- Job: one of four level arms that carry the foot ring of a stool.
- Inner neighbour: an upright leg, 16 mm tube with a 1.5 mm wall. Its axis is the datum.
- Outer neighbour: the foot ring, 14 mm tube, with its centreline 118 mm from the leg's axis at the same height.
- Both joints must be rigid, and the joint at the leg must carry bending.
- Load: a foot puts 300 N straight down on the ring. Directly over a spoke, that spoke takes nearly all of it.
- Dry indoor use, in plain view, kicked by shoes.
- Eight a year.

The load decides the diameter. From the leg's face to the ring's centreline is 118 − 8 = 110 mm, so 300 N bends the root with 33 N m. A 12 mm round rod has a section modulus of 170 mm³ and sees 195 MPa, under the 235 MPa yield of S235. A 10 mm rod would see 336 MPa and bend for good.

Solid rod is sawn to length and needs no forming. The inner end is notched to the leg's 8 mm radius, so the weld closes on a fitted joint and not on a gap over thin tube, save at the spoke's two sides. The rod starts 6 mm from the leg's axis, which leaves them up to 0.7 mm off the leg; the weld bridges that, at the height where the load bends the spoke least. The outer end is left square, so that the ring can drop into place before welding. On the centreline the spoke measures 102.35 mm and stops 0.65 mm short of the ring's inner face. The ring curves in toward the spoke's sides and clears them by 0.5 mm. A spoke 0.5 mm longer would leave only 0.01 mm there, closer than sawn rod and a bent ring can be held. The ring's tube also curves away above and below, so the gap then opens to 4 mm at the spoke's top and bottom, and the weld must fill it.

Mild steel welds readily to both tubes and can be plated with them as one piece.

The model, in CadQuery:

```python
"""Spoke. Its inner end is notched to sit on a leg, whose axis is z."""

import cadquery as cq

LEG_D = 16
HUB_D = 20
RING_R = 136
RING_D = 14
SPOKE_D = 12
LEG_HUB_R = (HUB_D + LEG_D) / 2
SPOKE_START, SPOKE_LEN = 6, RING_R - RING_D / 2 - LEG_HUB_R - 0.65  # from the axis of its leg; the ring drops over all four


leg = cq.Workplane("XY").circle(LEG_D / 2).extrude(SPOKE_D, both=True)

spoke = (
    cq.Workplane("YZ")
    .workplane(offset=SPOKE_START)
    .circle(SPOKE_D / 2)
    .extrude(SPOKE_LEN - SPOKE_START)
    .cut(leg)
)

result = spoke
```
